A micro servo in a prosthetic thumb is screwed by its ears to a plastic holder. Under one ear a slot for the servo's lead takes away the plastic that the screw would bite into. This piece gives the screw a hold there.
- Screw: M2, through the ear, centred on the slot.
- Slot: 3.8 mm wide. The piece bears on the plastic on both sides of it, 3 mm below the ear.
- Room: 5.2 mm between the servo's case and the holder's end, 15.8 mm across the slot.
- It goes in from the holder's end and must not turn with the screw.
- Load: the thumb's drive rod lifts the ear with about 35 N; the screw's own clamp may reach 300 N.
- 20 a year.

The screw's clamp is the larger load, and the piece works as a short beam across the slot. A plate 9 mm long rests on 2.6 mm of plastic at each side. It is much stiffer than the plastic, so half the clamp, 150 N, acts at the middle of each rest, 3.2 mm from the screw. That gives 480 N mm, and beside the screw hole a section 2.2 mm wide and 3 mm thick takes it with about 145 MPa. Aluminium 6061-T6 holds nearly twice that.

On the plastic the same clamp spreads over two patches of 2.6 by 4.2 mm, or 14 MPa. A standard M2 nut, about 4 mm across, would barely span the slot.

3 mm of thickness gives seven turns of M2 thread. The width of 4.2 mm fits between case and holder's end, and the long shape can't turn in its pocket. It is laser-cut from sheet, then drilled and tapped, with 0.5 mm corners so that it slides in.

The part in FreeCAD (millimetres):

```python
"""Ear nut."""

import FreeCAD as App
import Part
from FreeCAD import Vector

NUT_T = 3
EAR_NUT = (4.2, 9)

nut = Part.makeBox(EAR_NUT[0], EAR_NUT[1], NUT_T, Vector(-EAR_NUT[0] / 2, -EAR_NUT[1] / 2, 0))
upright = [
    e for e in nut.Edges
    if abs(e.Vertexes[0].X - e.Vertexes[-1].X) < 1e-6 and abs(e.Vertexes[0].Y - e.Vertexes[-1].Y) < 1e-6
]
nut = nut.makeFillet(0.5, upright)
nut = nut.cut(Part.makeCylinder(2 / 2, NUT_T))

result = nut
Part.show(result)
```
